Two gears of a small servo turn one above the other on this fixed pin. Taking the floor of the lower seat as zero, brass bushes with a Ø2.51 bore hold it from 0.1 to 1.9 and from 13.1 to 14.9, and the upper seat ends at 15. The gears have Ø2.52 bores. The lower one runs from 1.9 to 4.8 at up to 4,600 rpm; the upper one runs from 4.9 to 13 at up to 330 rpm and presses sideways with about 600 N at stall. The pin must be trapped between its seats without any fixing, and lift out by hand when gears are changed. It runs in grease. Yearly quantity: 3,000.

Bending decides the steel. With 600 N spread over the upper gear's 8.1 mm in an 11.2 mm span, the lower bush takes 222 N and the moment peaks at 222 x (6.0 - 1.5) = 1,000 N mm. On a Ø2.49 section of 1.52 mm³ that is about 660 MPa, taking the bushes as free supports. Soft steel would bend, so the pin is 100Cr6, hardened through. The hard surface also serves as the gears' running track.

It is turned, hardened and then ground to Ø2.49. That leaves 0.02 mm of play in the bushes, so it slides in and out by hand, and 0.03 mm in the gears.

A length of 14.85 mm in a 15 mm space gives 0.15 mm of end float, so the case closes on its own faces and not on the pin. Both ends have a 0.2 mm bevel to find the bushes. It needs no head, groove or flat.

CAD program (CadQuery, mm):

```python
"""Long gear pin."""

import cadquery as cq

COVER_H = 2.8
MID_H = 20.2
Z_MID = COVER_H
Z_TOP = Z_MID + MID_H
LONG_SEAT, PIN_SLIP, PIN_BEVEL = 2.5, 0.01, 0.2  # at stall the long pin bends at 660 MPa
BUSH_SEAT = 1.7
DECK = 19.7
CEILING = 11.1
Z_DECK = Z_MID + DECK
Z_CEILING = Z_TOP + CEILING
Z_LONG_PIN = Z_DECK - BUSH_SEAT
END_FLOAT = 0.15
LONG_PIN_L = round(Z_CEILING + BUSH_SEAT - END_FLOAT - Z_LONG_PIN, 2)
pin_seat = LONG_SEAT
length = LONG_PIN_L

pin = (
    cq.Workplane("XY")
    .circle((pin_seat - PIN_SLIP) / 2)
    .extrude(length)
    .edges("%CIRCLE")
    .chamfer(PIN_BEVEL)
)

result = pin
```
